A mudguard on a toy car stands on an upright axle, and that axle has to be carried by a level one. You're designing the corner between them.

Datum: the point where the two axes meet, at 90 degrees. Both axles are cross-shaped, 4.75 mm over the tips with 1.8 mm arms, and both end 4.2 mm from the datum. The pieces they come out of have their faces 12.1 mm from it. In other models of the kit a 4.85 mm snap pin goes through the same corner, square to both axles; its collars and lips need recesses of 6.1 x 0.8 mm in faces 7.8 mm apart.

When a child lifts the car by both mudguards, about 5 N pulls along the upright axle. It should hold then, and still come out by hand below 40 N. Neither axle may turn. There are two in each car, 100,000 a year.

Holding against 5 N and letting go below 40 calls for friction, with no catch. Each axle gets a blind cross-shaped socket 8 mm deep, with its floor 3.9 mm from the corner and its mouth at 11.9. The socket clears the tips by 0.08 mm, and two ribs 6 mm long grip one pair of tips by 0.04. I expect 10 to 30 N to slide an axle, to be tested.

ABS gives the wall enough spring and moulds cheaply. The sockets are 7.3 mm round outside, with the four corners cut away between the arms. That leaves walls of about 1 mm all round, where a plain tube would be thick at the corners and sink.

The corner itself is a barrel 7.8 mm high with the 4.95 mm pin hole through it, which leaves 1.4 mm to each socket's floor. The tool opens along that hole, and one slide draws from each socket.

CAD program (build123d, mm):

```python
"""Elbow connector: origin where the two axles' axes meet, x along the level axle, y up the upright one, z along the pin hole."""

import math
from functools import cache
from build123d import *

PITCH = 8
BEAM_T = 7.8  # along the holes
HOLE_D = 4.95
RECESS_D = 6.1
RECESS_DEPTH = 0.8
SEAT = BEAM_T / 2 - RECESS_DEPTH  # floor of a recess, from the barrel's middle
DRAFT = 1
HOLE_DRAFT = 1.2
RECESS_DRAFT = 5
GRIP_L = 2.8  # straight land of a gripping hole
HOLE_LAND = 1
LEAD_IN = 0.3
AXLE_D = 4.75
AXLE_ARM = 1.8
CROSS_D = AXLE_D + 0.08  # a cross hole clears the axle's tips
CROSS_ARM = AXLE_ARM + 0.04
CROSS_RIB_W = 0.6  # two ribs grip the tips of one arm and spring the wall oval: a hand slides it with 10 to 30 N
CROSS_RIB_L = 1.6
CROSS_RIB_RAMP = 15
CROSS_GRIP = 0.04
SOCKET_RIB_L = 6
SOCKET_D = 7.3
SOCKET_FLUTE = 1.95  # corner of a flute, from the socket's axis
SOCKET_END = 1.5 * PITCH - 0.1
SOCKET_FLOOR = PITCH / 2 - 0.1
Z = Vector(0, 0, 1)


def lean(height, draft=DRAFT):
    return height * math.tan(math.radians(draft))


def polar(radius, degrees):
    return radius * math.cos(math.radians(degrees)), radius * math.sin(math.radians(degrees))


def turned(points):
    """A solid of revolution about z through (radius, z) points."""
    with BuildPart() as solid:
        with BuildSketch(Plane.XZ):
            Polygon(*points, align=None)
        revolve(axis=Axis.Z)
    return solid.part


RECESS = [(RECESS_D / 2 - lean(RECESS_DEPTH, RECESS_DRAFT), SEAT), (RECESS_D / 2, PITCH / 2), (0, PITCH / 2)]


@cache
def pin_hole():
    half = [(HOLE_D / 2, HOLE_LAND), (HOLE_D / 2 + lean(SEAT, HOLE_DRAFT), SEAT), *RECESS]
    return turned([*[(r, -z) for r, z in reversed(half)], *half])


def grip(d, depth, land):
    """A bore from z = 0 that is straight over its land, and opens to a chamfered mouth at depth."""
    way, deep = math.copysign(1, depth), abs(depth)
    land = min(land, deep - LEAD_IN - 0.1)
    throat = d / 2 + lean(deep - LEAD_IN - land, HOLE_DRAFT)
    side = [(d / 2, 0), (d / 2, land), (throat, deep - LEAD_IN), (throat + LEAD_IN + 0.1, deep + 0.1), (0, deep + 0.1)]
    return turned([(0, 0), *[(r, way * z) for r, z in side]])


def cross_ribs(depth, length, squeeze):
    """The two ribs of a cross hole, on x, from z = 0 to a ramp toward the mouth at depth."""
    way, r = math.copysign(1, depth), (AXLE_D - squeeze) / 2
    side = [(r, 0), (r, length), (r + lean(1, CROSS_RIB_RAMP), length + 1), (PITCH / 2, length + 1), (PITCH / 2, 0)]
    with BuildPart() as ribs:
        add(turned([(x, way * z) for x, z in side]), rotation=(0, 0, 45))
        Box(2 * PITCH, CROSS_RIB_W, 4 * PITCH, mode=Mode.INTERSECT)
    return ribs.part


@cache
def cross_hole(up=BEAM_T / 2, down=BEAM_T / 2, rib=CROSS_RIB_L, squeeze=CROSS_GRIP):
    """A cross hole that two cores form, which meet at z = 0; a blind one has one core."""
    depths = [depth for depth in (up, -down) if depth]
    with BuildPart() as tips:
        for depth in depths:
            add(grip(CROSS_D, depth, GRIP_L), rotation=(0, 0, 45))
        for depth in depths:
            add(cross_ribs(depth, rib / len(depths), squeeze), mode=Mode.SUBTRACT)
    with BuildSketch() as cross:
        Rectangle(PITCH, CROSS_ARM)
        Rectangle(CROSS_ARM, PITCH)
    with BuildPart() as hole:
        for depth in depths:
            way, land = math.copysign(1, depth), min(GRIP_L, abs(depth) / 2)
            extrude(cross.sketch, amount=way * land)
            extrude(cross.sketch.moved(Pos(Z=way * land)), amount=depth - way * (land - 1), taper=-HOLE_DRAFT)
        add(tips.part, mode=Mode.INTERSECT)
    return hole.part


def socket_hole(depth=PITCH):
    return cross_hole(depth, 0, SOCKET_RIB_L)


def socket_place(angle):
    way = Vector(polar(1, angle))
    return Plane(way * SOCKET_FLOOR, x_dir=Z, z_dir=way).location


@cache
def socket():
    with BuildPart() as part:
        with BuildSketch(Plane.XY.offset(-SOCKET_FLOOR)):
            Circle(SOCKET_D / 2)
        extrude(amount=SOCKET_END)
        with BuildSketch(Plane.XY.offset(0.5)):
            with GridLocations(2 * SOCKET_FLUTE + 2, 2 * SOCKET_FLUTE + 2, 2, 2):
                Rectangle(2, 2)
        extrude(amount=PITCH, mode=Mode.SUBTRACT)
        add(socket_hole(), mode=Mode.SUBTRACT)
    return part.part


angle = 90

with BuildPart() as part:
    with BuildSketch():
        Circle(BEAM_T / 2 - 0.1)
    extrude(amount=BEAM_T / 2, both=True, taper=DRAFT)
    with Locations(socket_place(0), socket_place(angle)):
        add(socket())
    add(pin_hole(), mode=Mode.SUBTRACT)

result = part.part
```
